- Closes one end of a shuttle valve, stops its spool, and lets in the air that throws the spool back.
- Datum: the end face of the valve's PP block, measured inwards. The block has an M24x1.5 thread.
- The ceramic spool, 14 mm across with 0.5 mm chamfers and a 2.5 mm hole in its end, must stop at 13 mm. The ceramic sleeve round it ends at 13.5 mm, and may move no more than 0.5 mm towards the plug.
- Air comes through an elbow with an R1/4 taper thread, 11 mm of it screwed in.
- The air is dry, unoiled and up to 5 bar. On the spool that makes 77 N. Its entry must be throttled, so that the spool does not slam.
- Up to 100 stops a minute, day and night, among acid fumes; metal is excluded.
- On the block's top face, a 19 mm fitting stands 25.3 mm away, axis to axis.
- Needed: 600 a year.

A ground ceramic spool lands on this plug up to 100 times a minute. I turn it from PTFE, which is soft enough to spare the spool's edges and stands the fumes.

The stud is 13 mm long, so its end is the spool's stop and also traps the sleeve with 0.5 mm to spare. Air enters through a 1.2 mm jet, which slows and cushions the spool.

A dish 10 mm wide and 0.5 mm deep spreads that air. Without it, air would first act only on the 2.5 mm hole in the spool's end: 4.9 mm² x 0.5 MPa = 2.5 N. With it, 79 mm² gives 39 N from the start. The ring left outside the dish has 54 mm², so 77 N presses it with 1.4 MPa.

The elbow's port is tapped from outside, down into the stud, which keeps the head only 6 mm thick. The head is 31 mm across and clears the neighbouring fitting by 0.3 mm. Two flats, 28 mm apart, take a spanner.

CAD program (build123d, mm):

```python
"""End plug. The block's end face is at z = 0, and inwards is -z."""

from collections import namedtuple
from math import copysign
from build123d import *

Thread = namedtuple("Thread", "d pitch")
M24 = Thread(24, 1.5)
EDGE = 0.5
G14 = Thread(13.16, 1.337)
AIR_STUD = 12
NECK_W = 4.5
END_D, END_T = 31, 6
END_AF, END_STUD = 28, 13
JET_D, DISH_D = 1.2, 10  # the jet slows and cushions the spool, the dish spreads the air over its end
UP = (Align.CENTER, Align.CENTER, Align.MIN)
DOWN = (Align.CENTER, Align.CENTER, Align.MAX)
OVER = Rot(0, 180, 0)


def core(thread):
    """The tap drill."""
    return round(thread.d - thread.pitch, 1)


def relief(thread):
    """Width and depth of the groove in which an outside thread ends."""
    return min(round(2 * thread.pitch), NECK_W), round(0.8 * thread.pitch, 1)


def depths(thread, length):
    """How deep a hole is tapped and drilled for a stud of that length."""
    spare = round(1.5 * thread.pitch + 0.1, 1)
    return length + spare, length + 2 * spare


def stud(thread, tip, shoulder=0):
    """Outline (radius, z) of an outside thread, from its chamfered tip to its relief."""
    (width, depth), r, way = relief(thread), thread.d / 2, 1 if shoulder > tip else -1
    neck = shoulder - way * width
    return [(r - depth, tip), (r, tip + way * depth), (r, neck), (r - depth, neck), (r - depth, shoulder)]


def drum(d, z0, z1, edge=EDGE):
    """Outline of a cylinder whose edge at z1 is broken."""
    return [(d / 2, z0), (d / 2, z1 - copysign(edge, z1 - z0)), (d / 2 - edge, z1)]


def section(outline, bore=0):
    """The half section between an outline and a bore, to be revolved."""
    with BuildSketch(Plane.XZ) as sketch:
        Polygon((bore / 2, outline[0][1]), *outline, (bore / 2, outline[-1][1]), align=None)
    return sketch.sketch


def drill(d, depth):
    Cylinder(d / 2, depth, align=DOWN, mode=Mode.SUBTRACT)


def tap(thread, length):
    tapped, drilled = depths(thread, length)
    drill(core(thread), drilled)
    drill(thread.d, tapped)


def flats(across, z0, z1):
    with Locations((across, 0, z0), (-across, 0, z0)):
        Box(across, 2 * across, z1 - z0, align=UP, mode=Mode.SUBTRACT)


END_PLUG = stud(M24, -END_STUD) + drum(END_D, 0, END_T)

with BuildPart() as plug:
    revolve(section(END_PLUG, JET_D))
    flats(END_AF, 0, END_T)
    with Locations((0, 0, END_T)):
        tap(G14, AIR_STUD)
    with Locations(Pos(0, 0, -END_STUD) * OVER):
        drill(DISH_D, EDGE)

result = plug.part
```
